Forearm and right hand of a small dancing robot, in one part. The hand doesn't move; it should read as a hand with thumb and fingers, and hold a 50 g prop hung on it.

Datum: the elbow axis, with x running down the forearm.
- The elbow servo sits in the part. Its case is 38 mm long along the axis, 20 mm wide, and runs from x −10 to 30.
- Its M2 threads: on the output face (20, ±7) and (27, 0); on the opposite face (13.5, ±7.5) and (28, ±7.5).
- 20 mm discs turn about the axis just outside both faces.
- The hand should reach at least 100 mm from the axis.
- If a pupil holds the hand, the servo pushes with up to 2 N m.
- Pupils touch it, and the robot falls on it.
- Annual quantity: 1,000.

A channel of 1.5 mm aluminium 5052 wraps the servo on three sides. Its back runs on to become the fingers, and its front cheek the thumb, so one laser-cut and bent blank makes the whole forearm. Seven screws hold the servo. The cheeks have 0.2 mm of play on each side of it and begin 10.5 mm from the axis, just clear of the 20 mm discs.

Three slots, 3.2 mm wide, divide the back into four fingers. Two bends curl them to 60°. A 3 mm bar joins the tips, so a prop's cord or hook through a slot can't slip off over the tips, the fingers share the load, and no loose fingertip catches a hand.

The tips lie about 112 mm from the axis, where 2 N m gives 18 N. At the wrist, 28 mm back, the fingers are 25.8 mm wide together: 18 × 28 / (25.8 × 1.5² / 6) = 52 MPa. The back also has a round hole and a chevron.

The model, in CadQuery:

```python
"""Right claw. Forearm and hand: a channel round the elbow servo, a thumb in front and four fingers curled inward."""

import cadquery as cq
from math import cos, degrees, radians, sin

T = 1.5  # thickness of the sheet
R = T
BEND = R + T
RELIEF = T
M2_PLAY = 2.6  # ISO 273 coarse, where a bend lies between the holes that must meet
FORK_PLAY = 0.2  # on each side of the servo, which slides between two bent walls
CASE_W = 20
OUT_FACE, IDLE_FACE = 18, -20
CASE_HALF, CASE_MID = (OUT_FACE - IDLE_FACE) / 2, (OUT_FACE + IDLE_FACE) / 2
FORK_OUT = CASE_HALF + FORK_PLAY


def pairs(*points):
    return [(x, side * y) for x, y in points for side in (-1, 1)]


OUT_HOLES = pairs((20, 7)) + [(27, 0)]
IDLE_HOLES = pairs((13.5, 7.5), (28, 7.5))
SIDE_IN = CASE_W / 2 + 0.5  # inner face of a wall beside a servo
CLAW_TOP, CLAW_NOTCH, CLAW_WRIST, CLAW_KNUCKLE = 10.5, 39.5, 84, 95.5
CLAW_EYE, CLAW_EYE_D = 65.5, 12.5
FINGER_ROOT, FINGER_PITCH, FINGER_GAP = 80, 12, 3.2
FINGER_BENDS = [(35, 10), (60, 11)]  # angle to the forearm, length


def outline(*corners):
    """Sketches a polygon; a corner with a third number is rounded to that radius."""
    sketch = cq.Sketch().polygon([c[:2] for c in (*corners, corners[0])])
    for x, y, radius in (c for c in corners if len(c) == 3):
        sketch = sketch.reset().vertices(cq.selectors.NearestToPointSelector((x, y, 0))).fillet(radius)
    return sketch.reset()


def mirrored(*half):
    """The corners of an outline that is symmetric about x = 0, from those of its right half."""
    return [*half, *[(-c[0], *c[1:]) for c in reversed(half) if c[0]]]


def bend(start, end, a, b, t=T):
    """The bend whose axis runs from start to end, between two walls of thickness t whose outsides face a and b."""
    start, end, a, b = (cq.Vector(v) for v in (start, end, a, b))
    strip = cq.Wire.makePolygon([start + a * t, end + a * t, end + a * (2 * t), start + a * (2 * t)], close=True)
    return cq.Workplane(obj=cq.Solid.revolve(strip, [], degrees(a.getAngle(b)), start, start + a.cross(b)))


flat, half, root = FORK_OUT - R, CASE_HALF + T - 1, R - SIDE_IN
slots = [k * FINGER_PITCH for k in (-1, 0, 1)]
edges = [-half, *[z + s * FINGER_GAP / 2 for z in slots for s in (-1, 1)], half]
flange = [(CLAW_TOP, root), (CLAW_TOP, CASE_W / 2, 2), (39, CASE_W / 2, 8)]
thumb = [(63, -7, 9), (89, 12, 4.8), (95.5, 4, 4.8), (82, -6, 0.8), (CLAW_WRIST, root)]
window = mirrored((0, 49), (13.5, 27.5), (13.5, 31.5), (0, 53.5))

palm = (
    outline(*mirrored((0, CLAW_NOTCH, 0.8), (flat - 1, CLAW_TOP), (flat, CLAW_TOP), (flat, CLAW_WRIST + RELIEF), (half, CLAW_WRIST + RELIEF + 2), (half, CLAW_KNUCKLE)))
    .polygon([*window, window[0]], mode="s")
    .push([(0, CLAW_EYE)])
    .circle(CLAW_EYE_D / 2, mode="s")
    .reset()
    .push([(z, FINGER_ROOT + FINGER_PITCH) for z in slots])
    .rect(FINGER_GAP, 2 * FINGER_PITCH, mode="s")
    .reset()
)
claw = (
    cq.Workplane(cq.Plane(origin=(0, -SIDE_IN - T, CASE_MID), xDir=(0, 0, 1), normal=(0, 1, 0)))
    .placeSketch(palm)
    .extrude(T)
)

for s, face, end in ((1, CASE_MID + FORK_OUT, thumb), (-1, CASE_MID - FORK_OUT, [(60, -4, 9), (CLAW_WRIST, -4, 2), (CLAW_WRIST, root)])):
    claw = claw.union(bend((CLAW_TOP, root, face - s * R), (CLAW_WRIST, root, face - s * R), (0, -1, 0), (0, 0, s)))
    wall = outline(*flange, *end).push(OUT_HOLES + IDLE_HOLES).circle(M2_PLAY / 2, mode="s").reset()
    claw = claw.union(cq.Workplane("XY", origin=(0, 0, face)).placeSketch(wall).extrude(s * T))

axis, before = cq.Vector(CLAW_KNUCKLE, root, CASE_MID), cq.Vector(0, -1, 0)
for angle, length in FINGER_BENDS:
    along = cq.Vector(cos(radians(angle)), sin(radians(angle)), 0)
    outside = cq.Vector(sin(radians(angle)), -cos(radians(angle)), 0)
    for z0, z1 in zip(edges[::2], edges[1::2]):
        claw = claw.union(bend(axis + cq.Vector(0, 0, z0), axis + cq.Vector(0, 0, z1), before, outside))
    tip = (angle, length) == FINGER_BENDS[-1]
    gap = length - 3 * tip  # a bar joins the finger tips
    fingers = (
        outline(*mirrored((half, 0), (half, length, 1.5) if tip else (half, length)))
        .push([(z, gap / 2) for z in slots])
        .rect(FINGER_GAP, gap, mode="s")
        .reset()
    )
    plane = cq.Plane(origin=axis + outside * BEND, xDir=(0, 0, 1), normal=outside * -1)
    claw = claw.union(cq.Workplane(plane).placeSketch(fingers).extrude(T))
    axis, before = axis + along * length, outside

result = claw
```
